Two 3 mm LEDs light the ring-shaped eyes of a toy robot, and one part must hold them and keep their light from straying. The datum is the midpoint between the eyes, in the plane where two 4.4 mm posts end, 10 mm above and 10 mm below it; they take 2.2 mm screws from behind. The eyes are centred 18.6 mm to each side, and their outer rings measure 25.4 mm. In front, a translucent sheet of 29 mm diameter at each eye has to be held against its mask. Its rear face is a sphere of 182.5 mm radius, centred 15.5 mm below the datum, and lies about 10.1 mm ahead of the datum at each eye's centre. The lamps belong 24 mm to each side and 2 mm down. Indoor use, 100,000 a year.

White ABS turns the holder into a reflector as well, so one cheap moulding does both jobs.

Each eye gets a cup about 25.6 mm across at its floor, just wider than the outer ring, and about 10 mm deep. The depth lets a single lamp spread before its light meets the rings. The cup's walls thin from 1.6 to about 1.2 mm towards the rim, which is the draft of both faces. The rims are cut to the sheet's sphere with 0.04 mm of play, and so trap the sheet and shut in the light.

A flat bridge 14 mm wide and 1.3 mm thick joins the cups and carries the two screw holes. The lamps push in from behind until their collars meet the back. A boss 1 mm high lengthens each hole to 2.3 mm and keeps the lamp straight; hot melt fixes it. The floor's corners are rounded by 0.7 mm.

CAD program (build123d, mm):

```python
"""LED carrier. The brief's datum lies at (0, -10.5, 103.5); the robot looks along -y, and z is up."""

from build123d import *

DRAFT = 1
CORNER_R = 0.7  # in the inside corners of walls
CEMENT = 0.04
CLEAR_D = 2.4
FACE_Y, FACE_Z, FACE_R = -26.7, 88, 187  # the face is part of a sphere
BEZEL_LIP = 1.1
PLATE_T = 1.2
MASK_T = 1.2
RINGS_T = 1
MASK_BACK = BEZEL_LIP + PLATE_T + MASK_T
EYE_X = 18.6
EYE_Z = 103.5
LAMP = (24, 101.5)  # the bright spot of each eye
CUP_D, CARRIER_Y, CARRIER_T, CARRIER_SCREW = 26, -10.5, 1.3, 10
CARRIER_SCREWS = ((0, EYE_Z + CARRIER_SCREW), (0, EYE_Z - CARRIER_SCREW))
ADD, CUT, KEEP = Mode.ADD, Mode.SUBTRACT, Mode.INTERSECT


def pairs(*points):
    """Each point and its mirror image."""
    return [(side * x, z) for x, z in points for side in (1, -1)]


def discs(d, *points):
    with BuildSketch() as s:
        with Locations(*[(p[0], p[1]) for p in map(tuple, points or [(0, 0)])]):
            Circle(d / 2)
    return s.sketch


def polygon(points, r=0):
    turn = sum(a[0] * b[1] - a[1] * b[0] for a, b in zip(points, [*points[1:], points[0]]))
    with BuildSketch() as s:
        Polygon(*(points if turn > 0 else points[::-1]), align=None)
        if r:
            fillet(s.vertices(), r)
    return s.sketch


def rect(x0, x1, z0, z1, r=0):
    return polygon([(x0, z0), (x1, z0), (x1, z1), (x0, z1)], r)


def draw(plane, sketch, start, end, draft, mode):
    """Extrudes a sketch from start to end along the plane's normal; it narrows by the draft."""
    return extrude([plane.offset(start) * f for f in sketch.faces()], amount=abs(end - start), dir=plane.z_dir * (end - start), taper=draft, mode=mode)


def along_y(sketch, y0, y1, draft=0, mode=ADD):
    return draw(Plane.XZ, sketch, -y0, -y1, draft, mode)


def ball(centre, r, mode):
    with Locations(centre):
        Sphere(r, rotation=(0, 0, 90), mode=mode)


def face_ball(inset, mode):
    ball((0, FACE_Y + FACE_R, FACE_Z), FACE_R - inset, mode)


eyes = pairs((EYE_X, EYE_Z))
with BuildPart() as p:
    along_y(discs(CUP_D + 2.8, *eyes), CARRIER_Y + CARRIER_T, FACE_Y, DRAFT)
    along_y(rect(-7, 7, EYE_Z - CARRIER_SCREW - 3, EYE_Z + CARRIER_SCREW + 3, 3), CARRIER_Y + CARRIER_T, CARRIER_Y)
    with BuildPart(mode=CUT) as cups:
        along_y(discs(CUP_D - 0.4, *eyes), CARRIER_Y, FACE_Y, -DRAFT)
        fillet(cups.edges().group_by(Axis.Y)[-1], CORNER_R)
    face_ball(MASK_BACK + RINGS_T + CEMENT, KEEP)
    along_y(discs(5.4, *pairs(LAMP)), CARRIER_Y, CARRIER_Y - 1, DRAFT)
    along_y(discs(3 + 2 * CEMENT, *pairs(LAMP)), CARRIER_Y + CARRIER_T, CARRIER_Y - 1, mode=CUT)  # T-1 (3 mm) lamps
    along_y(discs(CLEAR_D, *CARRIER_SCREWS), CARRIER_Y + CARRIER_T, CARRIER_Y, mode=CUT)

result = p.part
```
